Fill the right-hand leaf of a bicycle shed's double door. The leaf's frame is four thin channels; positions are from the leaf's free edge, its mid-height and its front.

- Room inside the frame: 603.8 wide, 1,348.8 high, and about 10.4 deep between the front flanges and the braces behind. The front flanges cover 60 mm all round.
- 3.2 mm blind rivets: at 40 and 565 in, at mid-height and ±630; hinge straps at 579 in, ±447 and ±481, and at 530 in, ±464.
- Lock, 47 in: a 10 mm spindle at +334, a 19 mm key barrel at +254, M4 bolts at +370 and +222.
- Bolt guides: rivets 40 in, at +600, +404, +184 and -600.
- Gusts of 250 Pa; rain outside.
- Keep it light: the hinges carry it.
- 20,000 a year. Presses take 1.7 by 0.75 m.

The frame leaves a shallow pocket, and a flat sheet thin enough to be light would drum in it. Ribs use the depth: 0.3 mm galvanised sheet pressed to 10.3 mm overall, then trimmed, pierced and painted.

The skin measures 600 x 1,346 mm, which leaves 1.9 mm at each side and 1.4 at top and bottom for fitting. Six crests at 100 pitch lie within 1 mm of the front flanges, and the lands lie close to the braces. Each long edge ends in half a land.

The outermost crests are 60 mm wide and stay plain, because every rivet, the spindle and the key barrel pass through them. The four between carry a shallow flute.

Rivets that clamp the skin last get 3.3 mm holes; the guides' rivets pass through 4 mm ones. The spindle has a 12 mm hole and the barrel 19.5, so neither bears on thin sheet.

CAD program (CadQuery, mm):

```python
"""Right door skin.

X runs from the skin's hinge edge towards the leaf's free edge, Y from the backs of the lands out to the front, and Z up from mid-height.
"""

import math

import cadquery as cq

SKIN = 0.3
CLEAR = 5.5
RIVET_HOLE, RIVET_CLEAR = 3.3, 4  # for 3.2 blind rivets: at the blind end, and in the pieces above it
PITCH, RIB, LAND = 100, 10, 20
FLUTE, FLUTE_DEEP, FLUTE_SIDE = 20, 1.2, 2
LEDGE = RIB + SKIN
DOOR_W, DOOR_H, DOOR_GAP = 605, 1350, 3
DOOR_X = DOOR_GAP + DOOR_W
SKIN_W, SKIN_H = 6 * PITCH, DOOR_H - 4
SKIN_X = DOOR_GAP + (DOOR_W - SKIN_W) / 2
SKIN_RIVET = (40, 45)
HINGE_X = 618
HINGE_Z = 464
STRAP_RIVET = (36, 17)
TAIL_RIVET = 85
LOCK_X, LOCK_Z = 50, 334
SPINDLE = 10
KEY_Y = -80
BARREL = 19
LOCK_BOLTS_Y = (36, -112)
GUIDES_Y = (266, 70, -150, -934)
GUIDE_RIVET = 7
INNER_RADIUS = 1


def ribs(width):
    """The ribbed section, from edge to edge."""
    points = [(0, 0)]
    for crest in range(PITCH // 2, width, PITCH):
        foot = (PITCH - LAND) / 2
        points += [(crest - foot, 0), (crest - foot + RIB, RIB)]
        if PITCH / 2 < crest < width - PITCH / 2:
            points += [(crest - FLUTE / 2, RIB), (crest - FLUTE / 2 + FLUTE_SIDE, RIB - FLUTE_DEEP),
                       (crest + FLUTE / 2 - FLUTE_SIDE, RIB - FLUTE_DEEP), (crest + FLUTE / 2, RIB)]
        points += [(crest + foot - RIB, RIB), (crest + foot, 0)]
    return points + [(width, 0)]


DOOR_SKIN = ribs(SKIN_W)

# Fasteners, as (x, z): x from the middle of the doorway, which lies DOOR_GAP outside the leaf's free edge, and z from mid-height
SIDES = (-1, 1)
OUTER_RIVETS = [(x, s * (DOOR_H / 2 - SKIN_RIVET[1]))
                for x in (DOOR_GAP + SKIN_RIVET[0], DOOR_X - SKIN_RIVET[0]) for s in SIDES]
STILE_RIVETS = [(x, 0) for x in (DOOR_GAP + SKIN_RIVET[0], DOOR_X - SKIN_RIVET[0])]
STRAP_RIVETS = [(HINGE_X - STRAP_RIVET[0], h * HINGE_Z + s * STRAP_RIVET[1]) for h in SIDES for s in SIDES]
TAIL_RIVETS = [(HINGE_X - TAIL_RIVET, h * HINGE_Z) for h in SIDES]
GUIDE_RIVETS = [(LOCK_X - GUIDE_RIVET, LOCK_Z + y) for y in GUIDES_Y]
LOCK_BOLTS = [(LOCK_X, LOCK_Z + y) for y in LOCK_BOLTS_Y]


def formed(points, t, length):
    """A length of strip, t thick, formed to a section."""
    z = cq.Vector(0, 0, 1)
    points = [cq.Vector(*p) for p in points]
    face, back = [], []  # where each bend starts and ends, on the two sides of the strip
    for a, b, c in zip(points, points[1:], points[2:]):
        d0, d1 = (b - a).normalized(), (c - b).normalized()
        radius = INNER_RADIUS + (t if d0.cross(d1).z > 0 else 0)
        setback = radius * math.tan(d0.getAngle(d1) / 2)
        p0, p1 = b - d0 * setback, b + d1 * setback
        face.append((p0, p1))
        back.append((p0 + z.cross(d0) * t, p1 + z.cross(d1) * t))

    first, last = points[0], points[-1]
    section = cq.Workplane("XY", origin=(0, 0, -length / 2)).moveTo(first.x, first.y)
    for p0, p1 in face:
        section = section.lineTo(p0.x, p0.y).tangentArcPoint((p1.x, p1.y), relative=False)
    section = section.lineTo(last.x, last.y).lineTo(last.x, last.y + t)
    for p0, p1 in reversed(back):
        section = section.lineTo(p1.x, p1.y).tangentArcPoint((p0.x, p0.y), relative=False)
    return section.lineTo(first.x, first.y + t).close().extrude(length)


def punch(spots, d):
    """Punches for the holes under a pattern of fasteners."""
    return (
        cq.Workplane("XZ")
        .pushPoints([(SKIN_X + SKIN_W - x, z) for x, z in spots])
        .circle(d / 2)
        .extrude(-2 * LEDGE)
    )


result = (
    formed(DOOR_SKIN, SKIN, SKIN_H)
    .cut(punch(OUTER_RIVETS + STILE_RIVETS + STRAP_RIVETS + TAIL_RIVETS, RIVET_HOLE))
    .cut(punch(GUIDE_RIVETS, RIVET_CLEAR))
    .cut(punch(LOCK_BOLTS, CLEAR))
    .cut(punch([(LOCK_X, LOCK_Z)], SPINDLE + 2))
    .cut(punch([(LOCK_X, LOCK_Z + KEY_Y)], BARREL + 0.5))
)
```
